Needed: the pin that joins a forked crank to a rocking link, 500 a year. It goes in from the left, and a fitter must get it in and out by hand, without pressing on the bearings.

Depths from the left ear's outer face:
- Left ear: 0 to 42, bore 60 H7. Its face has ten M8 threads on a 92 mm circle and is 130 across.
- A shaft seal for 60 mm runs at 46 to 54.
- Two tapered bearings of 50 mm bore: cones at 56 to 76 and 94 to 114.
- Right ear: 128 to 175. A sliding bush in it has a 40 mm bore, bears on the second cone at 114, and has its floor at 154. An M12 screw through that floor draws bush and pin together on a 0.5 mm shim, which sets the bearings.

The link loads the pin with up to 75 kN across its axis. Greased inside, dusty outside.

Everything slides on from one side, so the pin steps down from left to right: 60, 50 and 40 mm. It is turned from 42CrMo4, ground and blackened. Each step is a few hundredths or less under its bore, so it goes in by hand.

The 60 mm length fills the ear, carries the seal, and ends at 56 in a shoulder for the first cone. The 50 mm length stops 1 mm short of the second cone's far side, so the bush presses on the cone and not on the step. The end is at 153.5, half a millimetre from the bush's floor for the shim, with an M12 thread 30 deep.

The weak place is the 40 mm neck beside the second cone. With half of 75 kN about 38 mm from the ear's middle, it sees some 230 MPa, which this steel bears.

A flange 114 across and 10 thick takes the ten M8 screws. Two M6 threads in it let a fitter jack the pin out.

The model, in build123d:

```python
"""Link pin. z runs along its axis to the left, and the left ear's outer face is at z = 150: a depth from that face is 150 - z."""

import math
from collections import namedtuple
from build123d import *

ORIGIN = (0, 0)
TAIL = (-575, 15)  # where this pin's axis stands on the crank
STOCK, SKIM = 4, 2  # on cast faces that are milled; that are spot-faced
SLIP = 0.04
PITCH = {3: 0.5, 4: 0.7, 5: 0.8, 6: 1, 8: 1.25, 10: 1.5, 12: 1.75, 16: 2, 20: 2.5, 24: 3}
CLEAR = {3: 3.4, 4: 4.5, 5: 5.5, 6: 6.6, 8: 9, 10: 11, 12: 13.5, 16: 17.5, 20: 22}
SINK = {CLEAR[d]: round(2.24 * d, 2) for d in (5, 8)}  # ISO 10642
POINT = 118  # a drill point's angle, in degrees
DRILLED = 20  # up to this size, a turned piece's hole is left as drilled
SHIM = 0.5  # picked on assembly, from 0.3 to 0.8, to set a pair of bearings
Bearing = namedtuple("Bearing", "bore d width")
PIN_BEARING = Bearing(50, 80, 20)
PIN_SEAL = Bearing(60, 80, 8)
LINK_EARS, LINK_EYE = (-25, 22, 108, 150), (26, 104)


def polar(r, angle, about=(0, 0)):
    return about[0] + r * math.cos(math.radians(angle)), about[1] + r * math.sin(math.radians(angle))


def ring(d, count, start=0):
    return [polar(d / 2, start + 360 * k / count) for k in range(count)]


def side(at, y, way):
    """The face at y round a pivot, looking left (1) or right (-1)."""
    return Plane((at[0], y, at[1]), (1, 0, 0), (0, way, 0))


def level(at, z, way=1):
    """The face at z, looking up (1) or down (-1)."""
    return Plane((at[0], at[1], z), (1, 0, 0), (0, 0, way))


def joined(arcs, close=True):
    """A wire of arcs (start, middle, end) or corners (one point), with straights between them."""
    edges = []
    for k, arc in enumerate(arcs):
        if len(arc) == 3:
            edges.append(Edge.make_three_point_arc(*arc))
        following = arcs[(k + 1) % len(arcs)][0]
        if (close or k + 1 < len(arcs)) and (following - arc[-1]).length > 1e-6:
            edges.append(Edge.make_line(arc[-1], following))
    return Wire(edges)


def path(corners, close=False):
    """A line through corners (x, y) or (x, y, radius)."""
    arcs = []
    for k, corner in enumerate(corners):
        here = Vector(corner[:2])
        if len(corner) < 3 or not corner[2]:
            arcs.append([here])
            continue
        a, b = ((Vector(corners[n % len(corners)][:2]) - here).normalized() for n in (k - 1, k + 1))
        half, r = math.acos(a.dot(b)) / 2, corner[2]
        arcs.append([here + a * (r / math.tan(half)), here + (a + b).normalized() * (r / math.sin(half) - r), here + b * (r / math.tan(half))])
    return joined(arcs, close)


def facing_up(wire):
    face = Face(wire)
    return face if face.normal_at().Z > 0 else -face


def outline(corners):
    return facing_up(path(corners, close=True))


def belt(circles):
    """The outline that wraps circles (x, y, r) anticlockwise; a negative radius is a hollow."""
    leave = []
    for (x0, y0, r0), (x1, y1, r1) in zip(circles, circles[1:] + circles[:1]):
        leave.append(math.degrees(math.atan2(y1 - y0, x1 - x0) - math.acos((r0 - r1) / math.hypot(x1 - x0, y1 - y0))))
    arcs = []
    for k, (x, y, r) in enumerate(circles):
        turn = (leave[k] - leave[k - 1]) % 360 - (360 if r < 0 else 0)
        arcs.append([Vector(polar(r, leave[k - 1] + turn * f, (x, y))) for f in (0, 0.5, 1)])
    return facing_up(joined(arcs))


def prism(face, plane, start, end):
    """An outline on a plane, from start to end along its normal."""
    with BuildPart() as form:
        extrude(plane.offset(start) * face, end - start, dir=plane.z_dir)
    return form.part


def turned(profile):
    """A profile (radius, z) revolved about z."""
    with BuildPart() as form:
        revolve(Plane.XZ * outline(profile), Axis.Z)
    return form.part


def oval(at, length, width):
    """A slot along x."""
    reach = (length - width) / 2
    return belt([(at[0] - reach, at[1], width / 2), (at[0] + reach, at[1], width / 2)])


class Facing(namedtuple("Facing", "plane d inner stock", defaults=(0, STOCK))):
    """A round face, cleared to its diameter."""

    def cutters(self):
        return [Solid.make_cylinder(self.d / 2, self.stock + 1, self.plane)]


class Spots(namedtuple("Spots", "holes d stock", defaults=(SKIM,))):
    """A spot face for a washer round each of these holes."""

    def cutters(self):
        return [at * Solid.make_cylinder(self.d / 2, self.stock + 1) for at in self.holes.places()]


class Bore(namedtuple("Bore", "plane d depth cored lead fit above", defaults=(0, 1, "H7", 0))):
    """A seat with a lead-in chamfer, opened from a cored hole. above: how high the metal beside it stands."""

    def cutters(self):
        r = self.d / 2
        mouth = [(r, -self.lead), (r + self.lead, 0)] if self.lead else [(r, 0)]
        return [self.plane.location * turned([(0, -self.depth), (r, -self.depth), *mouth, (0, 0)])]


class Dish(namedtuple("Dish", "plane d sunk", defaults=(0,))):
    """A conical seat with a drill point's angle, d across at its rim. sunk: how far the rim lies under the face."""

    def depth(self, d=0):
        return (self.d - d) / 2 / math.tan(math.radians(POINT / 2))

    def cutters(self):
        return [self.plane.location * turned([(0, -self.depth() - self.sunk), (self.d / 2, -self.sunk), (self.d / 2, STOCK), (0, STOCK)])]


class Rebate(namedtuple("Rebate", "plane d outer depth")):
    """A ring that is cut away to leave a pilot of diameter d."""

    def cutters(self):
        r = self.d / 2
        return [self.plane.location * turned([(r, -self.depth), (self.outer / 2, -self.depth), (self.outer / 2, 0), (r - 1, 0), (r, -1)])]


class Holes(namedtuple("Holes", "plane points d depth kind sunk above fine", defaults=("drill", None, 0, None))):
    """Drilled, "sink" (countersunk), "ream", "tap" (blind) or "tap through" holes. sunk: diameter and depth of a counterbore; above: the metal over the face; fine: a fine pitch."""

    def pitch(self):
        return self.fine or PITCH[self.d]

    def tap_drill(self):
        return round(self.d - self.pitch() + 0.001, 1)

    def places(self, lift=0):
        return [self.plane.location * Pos(x, y, lift) for x, y in self.points]

    def cutters(self):
        steps = [(self.sunk[0] / 2, self.sunk[1])] if self.sunk else []
        steps.append((self.d / 2, self.depth))
        if self.kind == "tap":
            steps.append((self.tap_drill() / 2, self.depth + 3 * self.pitch()))
        profile = [(0, self.above)]
        for r, depth in steps:
            profile += [(r, profile[-1][1]), (r, -depth)]
        if self.kind == "sink":
            profile[1:2] = [(SINK[self.d] / 2, 0), (self.d / 2, (self.d - SINK[self.d]) / 2)]
        hole = turned([*profile, (0, profile[-1][1])])
        return [at * hole for at in self.places()]


class Slot(namedtuple("Slot", "plane length width depth")):
    """A slot with round ends, along the plane's x."""

    def cutters(self):
        return [prism(oval(ORIGIN, self.length, self.width), self.plane, -self.depth, 1)]


def machine(features):
    """Cuts the features into the part that is being built: faces, then bores, then holes."""
    for kind in (Facing, Spots, Rebate, Bore, Dish, Slot, Holes):
        cutters = [c for f in features if isinstance(f, kind) for c in f.cutters()]
        if cutters:
            add(cutters, mode=Mode.SUBTRACT)


class Round(namedtuple("Round", "start outside inside chamfer bore_chamfer cone", defaults=((), 0.8, 0, (None, 0)))):
    """A turned piece along z from start. outside and inside: steps (diameter, up to z); an inside diameter of 0 is solid. bore_chamfer adds to the inner ones.
    cone: the number of an outside step that rises from the one before as a cone, and the z at which it is full."""

    def line(self, inner=False):
        """The corners (radius, z) of the outside or the inside, each edge chamfered."""
        steps = (self.inside or [(0, self.outside[-1][1])]) if inner else self.outside
        sign, c, points, z0 = -1 if inner else 1, self.chamfer + inner * self.bore_chamfer, [], self.start
        for k, (d, z1) in enumerate(steps):
            first, last = ((d > DRILLED or not inner) and (n not in range(len(steps)) or sign * (d - steps[n][0]) > 2 * c) for n in (k - 1, k + 1))
            if k == self.cone[0] and not inner:
                first, z0 = False, self.cone[1]
            points += [(d / 2 - sign * c, z0), (d / 2, z0 + c)] if first else [(d / 2, z0)]
            points += [(d / 2, z1 - c), (d / 2 - sign * c, z1)] if last else [(d / 2, z1)]
            z0 = z1
        return points

    def solid(self):
        return turned(self.line() + self.line(True)[::-1])


LINK_PIN_TAPS = Holes(side(TAIL, LINK_EARS[3], 1), ring(92, 10), 8, 18, "tap")
LINK_FLANGE = 114
LINK_SEAT = PIN_SEAL.width + 2 + PIN_BEARING.width
CAP_T = 10
LINK_CONES = (LINK_EYE[0] + LINK_SEAT - PIN_BEARING.width, LINK_EYE[1] - LINK_SEAT + PIN_BEARING.width)
LINK_SPACER_FLOOR = (-12, -4)
LINK_PIN = Round(LINK_SPACER_FLOOR[1] + SHIM, [(40 - SLIP, LINK_CONES[0] + 1), (PIN_BEARING.bore - SLIP / 2, LINK_CONES[1]), (PIN_SEAL.bore - SLIP, LINK_EARS[3]), (LINK_FLANGE, LINK_EARS[3] + CAP_T)])
LINK_PIN_HOLES = Holes(level(ORIGIN, LINK_EARS[3] + CAP_T), LINK_PIN_TAPS.points, CLEAR[8], CAP_T)
LINK_PIN_JACKS = Holes(LINK_PIN_HOLES.plane, ring(92, 2, 18), 6, CAP_T, "tap through")  # for jacking screws
LINK_PIN_CUTS = [Holes(level(ORIGIN, LINK_PIN.start, -1), [ORIGIN], 12, 30, "tap"), LINK_PIN_HOLES, LINK_PIN_JACKS]
sizes = LINK_PIN
features = LINK_PIN_CUTS
groove = None

with BuildPart() as piece:
    add(sizes.solid())
    if groove:
        add(groove, mode=Mode.SUBTRACT)
    machine(features)

result = piece.part
```
